One of the two arms that carry the rover's instrument cab pivots close to the right side wall. Design its pivot.

Measure from the wall's inner face, along the pivot line. The wall has a 4.5 mm hole there. The arm lies between 11.3 and 17.6 mm, and nothing may stand out beyond it, as the cab swings past. It runs in a polymer bush with a 6 mm bore, whose flange begins at 9.3 mm and whose far end is at 16.3.

Three leads, up to 2.2 mm thick, wind half round the pivot within 8 mm of the wall, in a round room 30 mm across. They must not kink as the arm turns through 174 degrees.

If the rover leans on its cab, the arm brings 75 N. Once the wall is on, only its outside is easy to reach. Two a year.

The pivot does two jobs along its length, so it has two diameters. Next to the wall it is a drum of 11 mm, 8.7 mm long. The leads wind on that, at a gentler bend than a 6 mm pin would give, and still have 9.5 mm of room round it. From there a 5.98 mm shank runs through the bush and ends at 17.6 mm, flush with the arm. The drum stops 0.6 mm short of the bush's flange, so it doesn't rub.

The drum's wide face also keeps the pin square on the wall. An M4 thread in it takes a screw from outside. A 3 mm hexagon socket in the other end lets a key hold the pin while that screw is tightened.

The arm bears on the bush from 11.3 to 16.3 mm, so its 75 N act 5.1 mm from the shoulder. The shank sees about 20 MPa, even with the thread's pilot hole reaching into it. So 303 stainless is strong enough; it turns easily and won't rust under the bush.

The part in CadQuery (millimetres):

```python
"""Arm pin. It stands on the right wall, is the drum of the cab's leads in their round room, and ends flush with the outer arm"""

import math
import cadquery as cq

PLATE = 6.35
BREAK = 0.3  # lead-in chamfers
PITCHES = {2: 0.4, 2.5: 0.45, 3: 0.5, 4: 0.7}
PIN_D = 6
PIN_KEY = 3
PIN_KEY_DEPTH = 2.5
BODY_Y = 200
CAB_Y = -137.7
ARM_SPREAD = 41.5
OUTER_ARM_Y = CAB_Y - ARM_SPREAD
ARM_PIN_D = 11
ARM_PIN_SHOULDER = 8.7
POINT = 0.3  # a drill's point, in diameters


def turned(*points):
    """A turned piece about Z, from its half section as (diameter, z)."""
    outline = [(d / 2, z) for d, z in points]
    return cq.Workplane("XZ").polyline(outline).close().revolve(360, (0, 0), (0, 1))


def tapped_hole(d, depth):
    """The cutter of a tapped hole that goes up from the origin."""
    core, more = d - PITCHES[d], 3 * PITCHES[d]
    return turned(
        (0, 0),
        (d, 0),
        (d, depth),
        (core, depth),
        (core, depth + more),
        (0, depth + more + POINT * core),
    )


def key_socket(z):
    """The cutter of a hexagon socket in a pin's upper end at z."""
    mouth = PIN_KEY + 0.6
    depth = PIN_KEY_DEPTH + 1
    drilled = turned(
        (0, z),
        (mouth, z),
        (PIN_KEY, z - (mouth - PIN_KEY) / 2),
        (PIN_KEY, z - depth),
        (0, z - depth - POINT * PIN_KEY),
    )
    hexagon = (
        cq.Workplane("XY", origin=(0, 0, z))
        .polygon(6, (PIN_KEY + 0.04) / math.cos(math.pi / 6))
        .extrude(-PIN_KEY_DEPTH)
    )
    return drilled.union(hexagon)


ARM_PIN_L = round(BODY_Y - PLATE + OUTER_ARM_Y + PLATE / 2, 1)

pin = turned(
    (0, 0),
    (ARM_PIN_D - 2 * BREAK, 0),
    (ARM_PIN_D, BREAK),
    (ARM_PIN_D, ARM_PIN_SHOULDER - BREAK),
    (ARM_PIN_D - 2 * BREAK, ARM_PIN_SHOULDER),
    (PIN_D - 0.02, ARM_PIN_SHOULDER),
    (PIN_D - 0.02, ARM_PIN_L - BREAK),
    (PIN_D - 0.02 - 2 * BREAK, ARM_PIN_L),
    (0, ARM_PIN_L),
)

result = pin.cut(tapped_hole(4, 7)).cut(key_socket(ARM_PIN_L))
```
